A robot's wrist swings between two cheeks. This one holds the output of the J5 reducer and is removable. Datum: wrist centre, z along the J5 axis, y back toward the elbow.

- Reducer output: face z −139, 150 pilot standing 4 out of the case, eight M10 threads on 118, first at 22.5°.
- The reducer's case turns round it: 186 across from z −135, 236 across from z −119 up.
- Fork: pad at z −95, from y 156 in the middle, and about 170 at the cheek's sides, to 255. M12 threads at (±24, 174), (±72, 177), (±66, 204) and (±55, 232). Two hardened 12 mm dowels stand out 12 at (±36, 208).

J5 reacts up to 2.7 kN m on this part, in both directions. It works next to castings, in dust and sparks, so keep it slim in z. One in each robot; plan for 20 a year.

The torque enters on a ring at z −139 and leaves through a pad 44 mm higher, so the cheek is a flat disc with a tail that steps up. Ductile iron takes the reversing load. It is sand cast without a core, since nothing is hollow, and milled from both sides.

- The disc is 210 mm wide and about 31 mm thick. The M10 heads are sunk into it, on 14 mm of iron.
- A cut of 122 mm radius clears the turning case by 4 mm round its flange and 1 mm under its nose.
- The tail narrows to about 140 mm.
- Eight M12 screws of class 12.9 clamp the pad, with 14 mm under their heads. They should hold about 3.9 kN m by friction, against 2.7.
- The dowels back them up. One hole is round and the other a slot pointing at it, so both dowels take torque.
- The dowel holes are blind, which traps the dowels.

The model, in FreeCAD:

```python
"""Thin cheek."""

import math
import FreeCAD as App
import Part
from FreeCAD import Vector

CLEARANCE = {3: 3.4, 4: 4.5, 5: 5.5, 6: 6.6, 8: 9, 10: 11, 12: 13.5, 16: 17.5, 20: 22, 24: 25}
COUNTERBORE = {4: 8, 5: 10, 6: 11, 8: 15, 10: 18, 12: 20, 16: 26, 20: 33, 24: 52}
DRAFT = 1.5  # degrees, on all sand castings
SLOPE = math.tan(math.radians(DRAFT))
SLOT_PLAY, SLOT_FLOAT = 0.03, 1  # a slot for the second of two dowels: over the pin across, and free each way toward the first
EASY = 0.06  # a spigot under its bore
LEAD = 0.5  # lead-in chamfer


def polar(d, count, start=0, z=0):
    """Places on a circle of diameter d."""
    angles = [math.radians(start + k * 360 / count) for k in range(count)]
    return [Vector(d / 2 * math.cos(a), d / 2 * math.sin(a), z) for a in angles]


PILOT = 3  # how far an output stands in its recess
J5_OUTPUT = 150
J5_FACE = -139
J5_AT = Vector(0, 0, J5_FACE)  # the reducer's output face
J5_BOLTS = polar(118, 8, 22.5, J5_FACE), 10, 14  # places, M, grip
FORK_PAD = -95
THIN_ROWS = [(25, -105, 105, -167, -131, 10), (55, -105, 105, -167, -131, 10), (105, -102, 102, -164, -122, 10), (150, -96, 96, -152, -92, 9), (200, -86, 86, -134, -91, 8), (252, -66, 66, -112, -91, 7)]
THIN_TAIL = 300  # radius of its tail end
THIN_BOLTS = [Vector(s * x, y, FORK_PAD) for s in (-1, 1) for x, y in ((24, 174), (72, 177), (66, 204), (55, 232))], 12, 14  # hold 3,900 N m by friction
THIN_PINS, THIN_PIN = [Vector(x, 208, FORK_PAD) for x in (-36, 36)], (12, 24)  # ISO 8734, m6; pressed into the fork, captive under the cheek
SWING_R = 118


def rod(place, d, z0, z1):
    """A cylinder along the z of the place."""
    return Part.makeCylinder(d / 2, abs(z1 - z0), place + Vector(0, 0, min(z0, z1)))


def seat(place, d, z0, z1):
    """A bored seat from its mouth z0 down to z1, with a lead-in."""
    lead = Part.makeCone(d / 2, d / 2 + LEAD, LEAD, place + Vector(0, 0, z0 - LEAD))
    return [rod(place, d, z0, z1), lead]


def clear(places, m, grip, sink):
    """Clearance holes with the heads below, counterbored so far beyond the heads' seat."""
    holes = [rod(p, CLEARANCE[m], 1, -grip - 1) for p in places]
    return holes + [rod(p, COUNTERBORE[m], -grip, -grip - sink) for p in places]


def dowel_slot(place, d):
    """The slot for the second of two dowels, in its place. It points at the first, so it only clocks the piece."""
    r, f = (d + SLOT_PLAY) / 2, SLOT_FLOAT
    a, b, c, e = (place + Vector(x, y, 0) for x, y in ((-f, -r), (f, -r), (f, r), (-f, r)))
    return Part.Face(Part.Wire([
        Part.LineSegment(a, b).toShape(),
        Part.Arc(b, place + Vector(f + r, 0, 0), c).toShape(),
        Part.LineSegment(c, e).toShape(),
        Part.Arc(e, place - Vector(f + r, 0, 0), a).toShape(),
    ]))


def egg(r0, y, r1, z=0):
    """Two circles on the y axis and their tangents."""
    s = (r0 - r1) / y
    c = math.sqrt(1 - s * s)
    a, b = Vector(r0 * c, r0 * s, z), Vector(r1 * c, y + r1 * s, z)
    d, e = Vector(-r1 * c, y + r1 * s, z), Vector(-r0 * c, r0 * s, z)
    return Part.Face(Part.Wire([
        Part.LineSegment(a, b).toShape(),
        Part.Arc(b, Vector(0, y + r1, z), d).toShape(),
        Part.LineSegment(d, e).toShape(),
        Part.Arc(e, Vector(0, -r0, z), a).toShape(),
    ]))


def section(row, part):
    """A rounded box section, drafted to both sides of the parting x = part."""
    s, x0, x1, v0, v1, r = row
    a, b = SLOPE * (part - x0), SLOPE * (x1 - part)
    outline = [(part, v1), (x0, v1 - a), (x0, v0 + a), (part, v0), (x1, v0 + b), (x1, v1 - b)]
    points = [Vector(x, s, v) for x, v in outline]
    corners = []
    for back, p, on in zip(points[-1:] + points, points, points[1:] + points[:1]):
        if abs(p.x - part) < 1e-6:
            corners.append([p])
            continue
        u, w = (back - p).normalize(), (on - p).normalize()
        half = u.getAngle(w) / 2
        reach = r / math.tan(half)
        middle = p + (u + w).normalize() * (r / math.sin(half) - r)
        corners.append([p + u * reach, middle, p + w * reach])
    edges = []
    for corner, following in zip(corners, corners[1:] + corners[:1]):
        if len(corner) == 3:
            edges.append(Part.Arc(*corner).toShape())
        edges.append(Part.LineSegment(corner[-1], following[0]).toShape())
    return Part.Wire(edges)


def faired(rows, count):
    """Rows on curves that pass through the given ones without overshooting, closer together at the ends."""
    rates = [[(v - u) / (b[0] - a[0]) for u, v in zip(a, b)] for a, b in zip(rows, rows[1:])]
    slopes = [rates[0], *([2 * p * q / (p + q) if p * q > 0 else 0 for p, q in zip(a, b)] for a, b in zip(rates, rates[1:])), rates[-1]]
    for i in range(count):
        u = i / (count - 1)
        s = rows[0][0] + (rows[-1][0] - rows[0][0]) * (0.4 * u + 0.3 * (1 - math.cos(math.pi * u)))
        k = max(j for j in range(len(rows) - 1) if rows[j][0] <= s)
        h = rows[k + 1][0] - rows[k][0]
        t = (s - rows[k][0]) / h
        yield [(1 + 2 * t) * (1 - t) ** 2 * a + t * (1 - t) ** 2 * h * p + t * t * (3 - 2 * t) * b + t * t * (t - 1) * h * q for a, b, p, q in zip(rows[k], rows[k + 1], slopes[k], slopes[k + 1])]


def hull(rows, part=0, count=12):
    """A smooth body through the rows."""
    return Part.makeLoft([section(row, part) for row in faired(rows, count)], True, False, False, 8)


def thin_body():
    body = hull(THIN_ROWS)
    body = body.common(rod(Vector(0, THIN_ROWS[-1][0] - 1 - THIN_TAIL, 0), 2 * THIN_TAIL, -200, 0))
    y, _, r, low, high, edge = THIN_ROWS[0]
    wedge = Part.Face(Part.makePolygon([
        Vector(0, y, low),
        Vector(2 * r, y, low + SLOPE * 2 * r),
        Vector(2 * r, y, high - SLOPE * 2 * r),
        Vector(0, y, high),
        Vector(0, y, low),
    ])).extrude(Vector(0, -2 * r, 0))
    end = wedge.common(egg(r, 2 * y, r, low - 1).extrude(Vector(0, 0, high - low + 2)))
    # the rims above and below the outer wall
    rims = [e for e in end.Edges if e.BoundBox.ZLength < 10 and e.CenterOfMass.x > 1 and e.CenterOfMass.y < y - 1]
    end = end.makeFillet(edge, rims)
    end = end.fuse(end.mirror(Vector(0, 0, 0), Vector(1, 0, 0))).removeSplitter()
    return body.fuse(end).removeSplitter()


THIN_SLOT, THIN_PIN_DEEP = dowel_slot(THIN_PINS[1], THIN_PIN[0]), THIN_PIN[1] / 2 + LEAD  # both dowels take J5's torque

cuts = [
    Part.makeBox(300, 400, -FORK_PAD, Vector(-150, -100, FORK_PAD)),
    rod(J5_AT, 2 * SWING_R + 8, PILOT, 60),
    *seat(J5_AT, J5_OUTPUT + EASY, PILOT, 0),
    *clear(*J5_BOLTS, 20),
    *clear(*THIN_BOLTS, 50),
    rod(THIN_PINS[0], THIN_PIN[0], 0, -THIN_PIN_DEEP),
    THIN_SLOT.extrude(Vector(0, 0, -THIN_PIN_DEEP)),
]

cheek = thin_body()
for tool in cuts:
    cheek = cheek.cut(tool)

result = cheek
Part.show(result)
```
